A pane of toughened glass covers the front display of a cart in an airport terminal. Something has to hold it to the metal bezel behind and keep spilled drinks out.
- Pane: 366 x 681 x 4 mm, 2.5 kg, leaning back 15 degrees.
- Bezel: painted aluminium sheet, 366 x 683 mm, with a 336 x 598 mm window. Its long sides are bent back with a 3 mm outer radius, which leaves a flat front 360 mm wide. The window's lower edge is 32 mm above the bezel's.
- The pane is centred on the bezel.
- No fastener may show, and nothing may reach into the window.
- Glass and aluminium expand differently, and people lean on the pane.
- 2,000 a year.

With no visible fastener allowed, the pane is bonded. Double-sided acrylic foam tape, 0.8 mm thick, holds it and gives a little in shear as glass and aluminium expand by different amounts.

The tape is one closed frame, 360 x 679 mm outside, cut on a steel-rule die. Strips would leave four corner joints where a drink could creep in. Its window is 337 x 599 mm, half a millimetre back from the bezel's edge all round, so a small error in laying doesn't show.

That leaves bands 11.5 mm wide at the sides, 29.5 below and 50.5 above, some 42,600 mm² in all. The pane's 25 N loads them with 0.6 kPa, so the bond's area is set by sealing and not by weight.

The part in build123d (millimetres):

```python
"""Glass tape. x runs across from the middle, y back from the pane's front face, z up the pane from the lower edge of the bezel's window. GLASS_S holds the bezel's lower and upper edge."""

import math
from build123d import *

PICTURE_W, PICTURE_H = 336, 598
GLASS_S = (-32, 651)
GLASS_T = 4
TAPE = 0.8
BEZEL_D = GLASS_T + TAPE
BEZEL_X = 183


def oblong(x0, x1, y0, y1, r=0):
    return [(x0, y0, r), (x1, y0, r), (x1, y1, r), (x0, y1, r)]


def sides_at(corners, k):
    """The directions of the two sides that meet at corner k, and the angle between them."""
    before, here, after = [Vector(*corners[i % len(corners)][:2]) for i in (k - 1, k, k + 1)]
    a, b = (here - before).normalized(), (after - here).normalized()
    return a, b, math.atan2(a.cross(b).Z, a.dot(b))


def grown(corners, grow, least=0.3):
    """Corners (x, y) or (x, y, radius), anticlockwise and moved outward by grow."""
    if sum(a[0] * b[1] - b[0] * a[1] for a, b in zip(corners, corners[1:] + corners[:1])) < 0:
        corners = corners[::-1]
    moved = []
    for k, (x, y, *radius) in enumerate(corners):
        a, b, turn = sides_at(corners, k)
        step = grow / (1 + a.dot(b))
        moved.append((x + (a.Y + b.Y) * step, y - (a.X + b.X) * step, max(radius[0] + grow * math.copysign(1, turn), least) if any(radius) else 0))
    return moved


def contour(corners, z=0.0, grow=0.0):
    """The lines and arcs round corners, in order."""
    corners, spans, edges = grown(corners, grow, 0.01), [], []
    for k, (x, y, r) in enumerate(corners):
        a, b, turn = sides_at(corners, k)
        tip, reach = Vector(x, y, z), r * math.tan(abs(turn) / 2)
        spans.append((tip - a * reach, tip + (b - a).normalized() * (r / math.cos(turn / 2) - r) if r else tip, tip + b * reach, r))
    for (start, middle, end, r), following in zip(spans, spans[1:] + spans[:1]):
        edges += [Edge.make_three_point_arc(start, middle, end)] if r else []
        edges += [Edge.make_line(end, following[0])] if (following[0] - end).length > 1e-6 else []
    return edges


def outline(corners, z=0.0, grow=0.0):
    return Wire(contour(grown(corners, grow), z))


def prism(corners, z0, z1, plane=Plane.XY, grow=0.0):
    return Solid.extrude(plane * Face(outline(corners, z0, grow)), plane.z_dir * (z1 - z0))


def picture(margin=0.0):
    return oblong(-PICTURE_W / 2 - margin, PICTURE_W / 2 + margin, -margin, PICTURE_H + margin, 1)


TAPE_PLAN, TAPE_WINDOW = oblong(3 - BEZEL_X, BEZEL_X - 3, GLASS_S[0] + 2, GLASS_S[1] - 2, 1), picture(0.5)
corners = TAPE_PLAN
d0 = GLASS_T
d1 = BEZEL_D
window = TAPE_WINDOW

with BuildPart() as sheet:
    add(prism(corners, -d1, -d0, Plane.XZ))
    if window:
        add(prism(window, -d1, -d0, Plane.XZ), mode=Mode.SUBTRACT)

result = sheet.part
```
